Three identical rings fill the 5 mm gaps on a robot elbow's 7.98 mm axle: between the axle's flange and a ball bearing, between that bearing and a pulley, and between the pulley and a second bearing. They may touch only the bearings' inner rings, 12.5 mm across, and one of them must seat over a 0.5 mm fillet at the flange. An M8 nut tightened to 6 N m clamps the whole stack, which must stay tight for years; 150 are needed a year.

Tightening to 6 N m gives roughly 6 / (0.2 x 0.008) = 3,750 N of clamping. On the ring's end face, about 27 mm², that is 137 MPa, which steel bears. A plastic ring would creep and let the stack go loose, so these are steel, turned and parted from bar, then faced to length.

The outside is 11.5 mm, which stays 0.5 mm inside the edge of the bearing's inner ring all round. The 8.2 mm bore slides freely over the axle.

Both ends of the bore have a 0.6 mm countersink that opens to 9.4 mm, to clear the fillet. With one at each end, a ring can go on either way round and in any of the three places. Outer edges have a 0.2 mm chamfer.

The fillet reaches 8.98 mm across, and the bore's play lets a ring sit 0.11 mm off centre. A 0.4 mm countersink, opening to 9 mm, would clear the fillet only on a centred ring; off centre, its edge would ride about 0.01 mm up the fillet instead of seating flat. At 9.4 mm the edge stays 0.1 mm clear of the fillet even then.

The model, in CadQuery:

```python
"""Axle spacer."""

import cadquery as cq

SPACER_D, SPACER_BORE, SPACER_L, SPACER_CHAMFER, SPACER_SINK = 11.5, 8.2, 5, 0.2, 0.6  # the sink clears the axle's fillet, even off centre

result = (
    cq.Workplane("XY")
    .circle(SPACER_D / 2)
    .circle(SPACER_BORE / 2)
    .extrude(SPACER_L)
    .edges(cq.selectors.RadiusNthSelector(-1))
    .chamfer(SPACER_CHAMFER)
    .edges(cq.selectors.RadiusNthSelector(0))
    .chamfer(SPACER_SINK)
)
```
